Four columns hold a quadcopter's top plate 28 mm above its deck, and 6,000 are made a year. An M3 screw enters each end on the axis, by up to 4 mm; the columns share the battery's 20 N push at full throttle, and an arm prying at the clamp below can pull on one with up to 60 N. Soft moulded sleeves are pushed over the outside from the top and must grip it along the whole length.

The load is small: 60 N on the metal left round an M3 thread in a 5 mm bar, 12.6 mm², is about 5 MPa. What sets the diameter is the wall beside the thread, 1 mm at 5 mm across, and thinner would be easily damaged by a student's screwdriver.

Aluminium 6061-T6 keeps it light and takes the threads directly. It is turned from bright bar, faced to 28 mm, drilled and tapped at both ends, then anodised. Each thread is 5.2 mm deep, so a screw that enters 4 mm clamps before it bottoms. The holes stay blind, which leaves the middle solid.

The outside is plain and round over the full length, because the sleeves grip it anywhere. A 0.3 mm chamfer at each end lets them start without being cut.

The model, in FreeCAD:

```python
"""Standoff."""

import math
import FreeCAD as App
import Part
from FreeCAD import Vector

STANDOFF_L = 28  # room for the stack, and for the battery leads to bend under the plug
M3 = 3
M3_CORE = 2.5
TAP_DEPTH, CORE_DEPTH = 5.2, 6.2  # blind M3 threads
STANDOFF_D, STANDOFF_EDGE = 5, 0.3


def blind_thread():
    """The room of a blind M3 hole, from z = 0 down."""
    point = M3_CORE / 2 / math.tan(math.radians(59))
    thread = Part.makeCylinder(M3 / 2, TAP_DEPTH, Vector(0, 0, -TAP_DEPTH))
    core = Part.makeCylinder(M3_CORE / 2, CORE_DEPTH - TAP_DEPTH, Vector(0, 0, -CORE_DEPTH))
    tip = Part.makeCone(0, M3_CORE / 2, point, Vector(0, 0, -CORE_DEPTH - point))
    return thread.multiFuse([core, tip]).removeSplitter()


standoff = Part.makeCylinder(STANDOFF_D / 2, STANDOFF_L)
standoff = standoff.makeChamfer(STANDOFF_EDGE, [e for e in standoff.Edges if isinstance(e.Curve, Part.Circle)])
room = blind_thread()
standoff = standoff.cut(room.translated(Vector(0, 0, STANDOFF_L)))
standoff = standoff.cut(room.rotated(Vector(0, 0, 0), Vector(1, 0, 0), 180))

result = standoff
Part.show(result)
```
